On the back of our training glove several black air tubes run close together, and the thumb's tube loops round to the rear of the wrist manifold, where the main hose leaves too. Carers need to see at a glance which one it is. Please design a marker for it.

It sits on a soft silicone tube, 5.5 outside and 3 bore, somewhere on the free loop. It has to go on and come off without pulling the tube off its barbs, stay put when the hand moves, and never pinch the air off. The only load is a finger flicking it. Indoor use, wiped now and then; 20,000 a year.

The tube stays on its barbs, so the marker has to go on from the side: an open ring with a flag. I mould it in white PP, which bends without cracking and shows up on black tube.

The ring's bore is 5.3, only 0.2 under the tube. That grips the silicone enough to stop it sliding and hardly touches the 3 bore. The mouth is 4.3 wide, so the tube is squeezed by 1.2 as it goes in and then fills out behind the lips. The ring's wall is 1.2, thin enough to spring a little.

The flag is 1.3 thick and reaches 13 from the tube's surface. It is 6 long along the tube, so it doesn't stiffen the loop. The section is the same all the way through, so a plain two-part mould without slides makes it.

The part in CadQuery (millimetres):

```python
"""Tag."""

import cadquery as cq

PLAY = 0.1
TUBE_D = 5.5
TAG_W = 6
TAG_L = 13
TAG_T = 1.1

tag = (
    cq.Workplane("XY")
    .circle(TUBE_D / 2 + TAG_T)
    .extrude(TAG_W / 2, both=True)
    .union(
        cq.Workplane("XY").box(
            TAG_L + TUBE_D / 2, TAG_T + 0.2, TAG_W, centered=(False, True, True)
        )
    )
    .cut(cq.Workplane("XY").circle(TUBE_D / 2 - PLAY).extrude(TAG_W / 2, both=True))
    .cut(
        cq.Workplane("XY")
        .box(TUBE_D, TUBE_D - 1.2, TAG_W)
        .translate((-TUBE_D / 2, 0, 0))
    )
)

result = tag
```
